The vacuum chamber of a benchtop plasma cleaner is a welded tube, 156 mm across, between a 222 x 212 mm front flange and a 196 mm rear ring, and its front end needs a support on the cabinet floor that can be added after welding. From the axis at the flange's rear face, the flange has M6 threads 90 mm to either side and 60 mm up and down; the floor lies 142 mm below, with M5 nuts 88 mm to either side and 31 mm back, the front panel stands 1.1 mm ahead, and a sensor's 17 mm nut sits 95 mm right and 90 mm up. It bears up to an estimated 170 N of chamber, door and samples and a 30 N push on the door at axis height, in dry room air; 200 are made a year.

A closed hoop could not pass the flange or the ring once the chamber is welded. The support is therefore a U, open at the top, that rises from below. Its 163 mm gap clears the tube by 3.5 mm a side.

I cut it from 3.04 mm stainless steel 304 and fold one foot. That needs no special tool for 200 a year, and passivated stainless needs no paint.

The arms end 72 mm above the axis, past the upper screws and about 8 mm under the sensor's nut. The foot points rearward, because the panel stands just ahead.

If this plate alone took the push on the door, its root would see 30 × 142 = 4,260 N mm on 196 × 3.04² / 6 = 302 mm³, or 14 MPa. The weight adds little.

Slots of 9 x 6 mm let the M5 floor screws shift 2 mm either way along the chamber, which takes up errors between chamber and floor.

The model, in CadQuery:

```python
"""Front cradle."""

import cadquery as cq


def corners(a, b, at=(0, 0)):
    """The four corners of a rectangle with half sides a and b."""
    return [(at[0] + i * a, at[1] + j * b) for i, j in ((-1, -1), (1, -1), (1, 1), (-1, 1))]


def either_side(half, at=(0, 0)):
    return [(at[0] - half, at[1]), (at[0] + half, at[1])]


PLATE = 3.04
CLEAR = {3: 3.4, 4: 4.5, 5: 5.5, 6: 6.6, 8: 8.5}  # clearance holes
FOOT_H = 50
TUBE = 25.4
RIVET_HEAD = 0.6
FLOOR_UNDER = FOOT_H + TUBE + RIVET_HEAD
FLOOR_Z = FLOOR_UNDER + PLATE
AXIS_Z = 221
SEAL_Y = -15  # the face on which the door shuts
FLANGE_T = 18
CRADLE_W, CRADLE_TOP, CRADLE_GAP, CRADLE_SCREWS = 196, 72, 163, corners(90, 60)
CRADLE_X = 88
FRONT_FOOT_Y = 34
CRADLE_TOE = 10
FOOT_SLOT = 9, 6  # in the foot: length along the chamber, width
CRADLE_Y, CRADLE_H = SEAL_Y + FLANGE_T, AXIS_Z - FLOOR_Z


def cradle_angle(high, screw_y):
    """A cradle's web and foot; the origin lies on the chamber's axis, in the web's front face."""
    under, toe = -CRADLE_H, screw_y + CRADLE_TOE
    angle = (
        cq.Workplane("YZ")
        .moveTo(0, high)
        .lineTo(0, under + 2 * PLATE)
        .tangentArcPoint((2 * PLATE, under), relative=False)
        .lineTo(toe, under)
        .lineTo(toe, under + PLATE)
        .lineTo(2 * PLATE, under + PLATE)
        .tangentArcPoint((PLATE, under + 2 * PLATE), relative=False)
        .lineTo(PLATE, high)
        .close()
        .extrude(CRADLE_W / 2, both=True)
    )
    slots = (
        cq.Workplane("XY", origin=(0, 0, under))
        .pushPoints(either_side(CRADLE_X, (0, screw_y)))
        .slot2D(*FOOT_SLOT, angle=90)
        .extrude(PLATE)
    )
    return angle.cut(slots)


gap = (
    cq.Workplane("XZ")
    .moveTo(-CRADLE_GAP / 2, CRADLE_GAP)
    .lineTo(-CRADLE_GAP / 2, 0)
    .threePointArc((0, -CRADLE_GAP / 2), (CRADLE_GAP / 2, 0))
    .lineTo(CRADLE_GAP / 2, CRADLE_GAP)
    .close()
    .extrude(-PLATE)
)
screw_holes = cq.Workplane("XZ").pushPoints(CRADLE_SCREWS).circle(CLEAR[6] / 2).extrude(-PLATE)

result = cradle_angle(CRADLE_TOP, FRONT_FOOT_Y - CRADLE_Y).cut(gap).cut(screw_holes)
```
